- Holds the hinge pin of a sprung arm that carries one drive wheel of a serving robot. 8,000 a year.
- Datum: the pin's axis, level and across the robot, 18 mm above a flat cast floor.
- Pin: 9.96 mm. It must be held on both sides of the arm.
- Arm: 33 wide over its bush flanges. Its nose has 12 mm below the pin; from 8 behind the pin its underside rises toward the wheel. It swings 5 degrees down and 6 up.
- Floor: two 6.6 mm holes on the arm's centre line, 22 and 44 behind the pin, reached only from below.
- Load: 107 N at the tyre, 50 to the side of the arm's centre, and 42 N of thrust.
- Wet floors and cleaning water.

The tyre's offset twists the arm with 107 × 50 = 5.4 N m, so the pin needs two flanks well apart. I fold a channel from 2.5 mm steel, 33.4 wide inside, which leaves the arm 0.4 of side play. Each flank then takes about 150 N from the twist, and some 220 N with the thrust and the direct load added: 9 MPa in its 10 mm eye.

Under the pin only 18 − 12 − 2.5 = 3.5 mm stays free, too little for a nut. The base therefore runs 54 back, where the arm rises, and takes two clinch nuts in 8.7 mm holes, so that the screws can be driven from below. The flanks drop from 29 high at the eye to 14 at the tail.

At 8,000 a year a blanking die pays. Both eyes are reamed in line after bending, because a bend can't place them well enough for a pin. Zinc plating keeps off the cleaning water.

CAD program (CadQuery, mm):

```python
"""Pivot bracket. Carries a swing arm's pin on the chassis floor"""

import cadquery as cq

SHEET = 2.5
FLOOR_Z = 28
FLOOR_T = 4
PIVOT_Y = 80
PIVOT_Z = 50
PIN_D = 10
LUG_IN = 16.7
LUG_R = 11
LUG_OUT = LUG_IN + SHEET
BRACKET_SCREW_YS, CLINCH_HOLE = (36, 58), 8.7

FLOOR_TOP = FLOOR_Z + FLOOR_T


def clevis(half, flank, eye_z, eye_d, screw_ys, screw_d):
    """A sheet channel that stands on z = 0, with an eye above the origin through both flanks."""
    inside = (
        cq.Workplane("XY", origin=(0, 0, SHEET))
        .box(2 * (half - SHEET), 2 * PIVOT_Y, 2 * eye_z, centered=(True, True, False))
        .edges("|Y and <Z").fillet(SHEET)
    )
    channel = (
        cq.Workplane("XY")
        .box(2 * half, 2 * PIVOT_Y, 2 * eye_z, centered=(True, True, False))
        .edges("|Y and <Z").fillet(2 * SHEET)
        .cut(inside)
    )
    side = (
        cq.Workplane("YZ")
        .polyline(flank).close()
        .extrude(half + 1, both=True)
        .edges("|X and >Z").fillet(8)
        .edges("|X and <Y and (not <Z)").fillet(3)
    )
    eye_bore = cq.Workplane("YZ").center(0, eye_z).circle(eye_d / 2).extrude(half + 1, both=True)
    screw_bores = (
        cq.Workplane("XY")
        .pushPoints([(0, y) for y in screw_ys])
        .circle(screw_d / 2)
        .extrude(SHEET)
    )
    return channel.intersect(side).cut(eye_bore).cut(screw_bores)


eye, screws = PIVOT_Z - FLOOR_TOP, [y - PIVOT_Y for y in BRACKET_SCREW_YS]
tail = screws[0] - 10

result = clevis(LUG_OUT, [(tail, -1), (LUG_R, -1), (LUG_R, eye + LUG_R), (-5, eye + LUG_R), (tail, 14)], eye, PIN_D, screws, CLINCH_HOLE)
```
